Lid wanted for a steel cup that holds corrosive battery electrolyte; 60 a year. Datum: the cup's rim, on its axis, z up.

The cup is 106 mm outside and 82 mm inside, and its bore has a lead-in chamfer down to z -2. Two M4 threads for hand screws stand in the rim at x ±47. The lid must seal against the bore, since the cup breathes only through its hose.

Three things screw in from above: the liquid inlet in the middle (M10 x 1, 9 mm of thread, 15 mm across flats), a breathing hose fitting (M6, 7 mm of thread, 13 mm across flats) and a spare port's plug (M10 x 1, 8 mm of thread, 13 mm across flats). A spanner has to get at each. There's no pressure to speak of. Stay within 115 mm in diameter. It's taken off with gloves for washing.

The lid has to seal in a round bore and carry three fittings, so it is turned from 316, the usual steel for such liquid, and its ports are drilled in a jig.

An 81.9 mm spigot dips 8 mm into the cup. Its O-ring groove starts at z -2.5, just below the cup's chamfer, where the bore has its full size. The cord is 2.5 mm and the space for it 2.2 mm, so it is squeezed by 0.3 mm, or 12%: tight, yet easy to pull out by hand. The seal doesn't depend on how hard the two screws are turned.

The flange is 110 mm across and 10 mm thick. With the spigot that makes 18 mm, more than the longest thread needs. The inlet is central. The breathing port lies 20 mm from it and the spare port 21 mm, on roughly opposite sides, which keeps the hexagons about 4 mm apart at their corners. The hand screws pass through 4.5 mm holes at x ±47.

The model, in FreeCAD:

```python
"""Cup lid."""

import FreeCAD as App
import Part
from FreeCAD import Vector

DOWN = Vector(0, 0, -1)
UP = Vector(0, 0, 1)
SIDES = (-1, 1)
CLEAR = {3: 3.4, 4: 4.5, 5: 5.5, 6: 6.6}
CUP_BORE = 82
LID_D, LID_T, LID_SCREWS_X, LID_GROOVE = 110, 10, 47, (-5.65, -2.5)
LID_CORD, LID_SQUEEZE = 2.5, 0.3
LID_GAS_PORT, LID_PLUG = (-17, 11), (9, -19)


def holes(body, places, way, d, depth):
    return body.cut([Part.makeCylinder(d / 2, depth, Vector(*at), way) for at in places])


def turned(profile):
    """Revolves a closed profile of (diameter, height)."""
    points = [Vector(d / 2, 0, z) for d, z in profile]
    face = Part.Face(Part.makePolygon(points + points[:1]))
    return face.revolve(Vector(0, 0, 0), UP, 360)


def notch(d, root, z, width):
    """An O-ring groove in a profile that rises along diameter d."""
    return [(d, z), (root, z), (root, z + width), (d, z + width)]


LID = [(10, -8), (CUP_BORE - 1.1, -8), (CUP_BORE - 0.1, -7.5), *notch(CUP_BORE - 0.1, CUP_BORE - 2 * (LID_CORD - LID_SQUEEZE), LID_GROOVE[0], LID_GROOVE[1] - LID_GROOVE[0]), (CUP_BORE - 0.1, 0),
       (LID_D - 1, 0), (LID_D, 0.5), (LID_D, LID_T - 1.5), (LID_D - 3, LID_T), (10, LID_T)]

part = turned(LID)
part = holes(part, [(i * LID_SCREWS_X, 0, 0) for i in SIDES], UP, CLEAR[4], LID_T)
part = holes(part, [(*LID_GAS_PORT, LID_T)], DOWN, 6, 2 * LID_T)
part = holes(part, [(*LID_PLUG, LID_T)], DOWN, 10, 2 * LID_T)  # M10 x 1

result = part
Part.show(result)
```
